We need the lid of a small pump case that carries two circuit boards below and a touch panel on top. Datum: centre of the joint with the tray, z up, y to the rear, mm.

The tray's rim is 112 square, R19. Inside it measures 108, R17, and narrows downward at 6 degrees a side. Four tray towers at (±40, ±40) end at z −8; 2.9 × 9.5 screws come up through them, with 7.5 left for the lid.

The boards are 1.6 thick, top face at z −6, with 2.4 holes at (±39, −10), (±39, 24) and (±29.5, 47). On them stand a display, 62 × 29, centred at y 14 and reaching z 1.5, and five touch springs, 8 diameter, at y −22 and x 0, ±16.8, ±33.6. The springs must touch the panel's underside at z 2. The panel is 109 square, R17.5, 1.5 thick.

Stay below z 5. Yearly need: 20,000.

The springs settle the height: the panel must rest 2 mm above the joint, so the deck is 2 mm thick and the panel lies directly on it. A 1.2 mm rim stands round the panel, level with its top, and leaves 0.3 mm of play on each side.

PC-ABS is injection moulded in two halves that part under the deck. The deck has a 63 × 30 mm window for the display and five 9.4 mm holes that clear the springs by 0.7 mm.

Underneath, four 6 mm posts run down to the tray's towers and six 4.6 mm posts to the boards. All have pilot holes for thread-forming screws and a rounded root. A lip 3 mm deep and 1.4 mm thick at its root enters the tray with 0.25 mm of play. Its outside slopes by the same 6 degrees as the tray's wall, so the gap stays even.

CAD program (CadQuery, mm):

```python
"""Upper shell, the lid. Here z starts at the table under the case, so the joint with the tray lies at z 56.5."""

import math
import cadquery as cq

UNIT = 112
UNIT_R = 19
UNIT_H = 60
UNIT_TAPER = 6
WALL = 2
PANEL_T = 1.5
RIM = 1.2
LIP_H = 3
LIP_T = 1.4
LIP_PLAY = 0.25
DECK_Z = UNIT_H - PANEL_T - WALL  # the shells meet here
TOWERS = [(x * 40, y * 40) for x in (-1, 1) for y in (-1, 1)]  # case screws, up through the tray's towers
TOWER_TOP = 48.5
BIG_SCREW, SMALL_SCREW = (2.9, 9.5, 5.5), (2.2, 6.5, 4.2)  # thread-forming: diameter, length, head
PILOT, LEAD_IN, ROOT_R = 0.8, 0.4, 0.6
KEYS = [(k * 16.8, -22) for k in range(-2, 3)]
DISPLAY, DISPLAY_Y = (62, 29, 7.5), 14
BOARD_T = 1.6
BOARD_Z = 48.9
CONTROL_HOLES = [(x * 39, y) for x in (-1, 1) for y in (-10, 24)]
POWER_HOLES = [(x * 29.5, 47) for x in (-1, 1)]
SPRING_D = 8
DRAFT = 1


def post(at, z0, z1, d, draft=DRAFT, root=ROOT_R):
    """A round post or core pin from z0 to its free end at z1, where it is d across. A rounded root on a pin gives its hole a lead-in."""
    high, slope = abs(z1 - z0), math.tan(math.radians(draft))
    foot = d / 2 + (high - root) * slope
    # local y points from z0 to z1
    plane = cq.Plane(origin=(*at, z0), xDir=(1, 0, 0), normal=(0, z0 - z1, 0))
    return (
        cq.Workplane(plane)
        .moveTo(foot, root)
        .lineTo(d / 2, high)
        .lineTo(0, high)
        .lineTo(0, 0)
        .lineTo(foot + root, 0)
        .radiusArc((foot, root), 1.2 * root)
        .close()
        .revolve(360, (0, 0), (0, 1))
    )


def pilot(at, top, bottom, screw):
    """A hole for a thread-forming screw."""
    return post(at, top, bottom, PILOT * screw[0] - 0.1, DRAFT / 2, LEAD_IN)


def rounded(z, width, depth, radius, y=0):
    """A rounded rectangle at height z, ready to extrude."""
    outline = cq.Sketch().rect(width, depth).vertices().fillet(radius)
    return cq.Workplane("XY", origin=(0, y, z)).placeSketch(outline)


def deck_windows():
    display = rounded(DECK_Z, DISPLAY[0] + 1, DISPLAY[1] + 1, 1, DISPLAY_Y).extrude(WALL, taper=-DRAFT)
    keys = (
        cq.Workplane("XY", origin=(0, 0, DECK_Z))
        .pushPoints(KEYS)
        .circle(SPRING_D / 2 + 0.7)
        .extrude(WALL, taper=-DRAFT)
    )
    return display.union(keys)


board = BOARD_Z + BOARD_T
shell = (
    rounded(DECK_Z, UNIT, UNIT, UNIT_R)
    .extrude(UNIT_H - DECK_Z, taper=DRAFT)
    .faces(">Z")
    .edges()
    .fillet(0.5)
)
panel = UNIT - 2 * RIM
shell = shell.cut(rounded(UNIT_H - PANEL_T, panel, panel, UNIT_R - RIM).extrude(PANEL_T, taper=-DRAFT))

# A lip enters the lower shell
lip = WALL + LIP_PLAY
outer, inner = UNIT - 2 * lip, UNIT - 2 * (lip + LIP_T)
shell = shell.union(rounded(DECK_Z, outer, outer, UNIT_R - lip).extrude(-LIP_H, taper=UNIT_TAPER))
shell = shell.cut(rounded(DECK_Z, inner, inner, UNIT_R - lip - LIP_T).extrude(-LIP_H, taper=-DRAFT))

for spots, low, screw in ((TOWERS, TOWER_TOP, BIG_SCREW), (CONTROL_HOLES + POWER_HOLES, board, SMALL_SCREW)):
    for at in spots:
        shell = shell.union(post(at, DECK_Z, low, 2 * screw[0] + 0.2))
        shell = shell.cut(pilot(at, low, DECK_Z + 0.4, screw))

result = shell.cut(deck_windows())
```
